A gas spring that helps a robot's shoulder pushes on the arm through this pin with up to 34 kN, and its eye rocks on the pin at every cycle. The arm has a 40 mm bore, 138 mm deep and closed at its far end, which starts from the floor of a recess 96 mm wide and 6 mm deep. Measured from that floor, the fork's gap runs from 52 to 88 mm, and the eye in its middle is 30 mm wide. An M10 set screw enters the bore from the side at 106 mm. The far end can't be reached, so the pin must come out toward the recess when the spring is changed on site. Dust and splashes reach the recess. Yearly need: 200.

The shank is 39.96 mm in diameter and 136 mm long, which leaves 2 mm at the bore's end. In double shear, 34 kN gives 13.6 MPa. Bending across the 36 mm gap adds about 28 MPa, so wear decides the steel and not strength. I turn the pin from 42CrMo4 bar, then induction-harden and grind the shank where the eye rocks.

An 88 mm head, 8 mm thick, sits on the recess floor and sets the depth. A groove, 12 mm wide and turned down to 32 mm, lies centred under the set screw. The screw keeps the pin from turning and creeping out, and any burr it raises stays below the ground surface. The groove lies beyond the gap, inside the fork's far lug, so it doesn't weaken the span that bends.

The bore is blind, so the head has an M12 thread, 24 mm deep, for a slide hammer. Left open, it would fill with dirt and rust, so I close it flush with the head by a plastic M12 plug, 8 mm long. The plug is bought, goes in once the pin is seated, and has a slot by which a screwdriver takes it out before the hammer is screwed in.

Before the set screw is loosened, the arm must stand upright and propped, and the spring must be emptied of its gas. A charged spring would jam the pin with up to 34 kN, and its eye would leap as the pin came free. The new spring is pinned in empty too, and charged afterwards.

The part in CadQuery (millimetres):

```python
"""Front balancer pin. z = 0 is the head's outer face and +z runs into the bore; the recess floor lies at z = 8."""

import cadquery as cq

PITCH = {3: 0.5, 4: 0.7, 5: 0.8, 6: 1, 8: 1.25, 10: 1.5, 12: 1.75, 16: 2, 20: 2.5}
TAP_DRILL = {3: 2.5, 4: 3.3, 5: 4.2, 6: 5, 8: 6.8, 10: 8.5, 12: 10.2, 16: 14, 20: 17.5}
FRONT_PIN = [(88, 8), (39.96, 136)]  # (diameter, length) from the head inwards
PIN_GROOVE_D, PIN_GROOVE_SPAN = 32, (108, 120)  # for the set screw
PULLER_THREAD = (12, 24)  # for a slide hammer, under a bought flush plug

edge = 0.5
(head_d, head_length), (shank_d, shank_length) = FRONT_PIN
size, depth = PULLER_THREAD

# Head and shank, with their sharp edges chamfered
head = cq.Workplane("XY").circle(head_d / 2).extrude(head_length).edges("%CIRCLE").chamfer(edge)
shank = (
    cq.Workplane("XY", origin=(0, 0, head_length))
    .circle(shank_d / 2)
    .extrude(shank_length)
    .faces(">Z")
    .edges()
    .chamfer(edge)
)

groove = (
    cq.Workplane("XY", origin=(0, 0, PIN_GROOVE_SPAN[0]))
    .circle(head_d / 2)
    .circle(PIN_GROOVE_D / 2)
    .extrude(PIN_GROOVE_SPAN[1] - PIN_GROOVE_SPAN[0])
)

pin = head.union(shank).cut(groove)

# Blind thread, drilled three pitches deeper
pin = (
    pin.faces("<Z")
    .workplane(origin=(0, 0, 0))
    .cboreHole(TAP_DRILL[size], size, depth, depth + 3 * PITCH[size])
)

result = pin
```
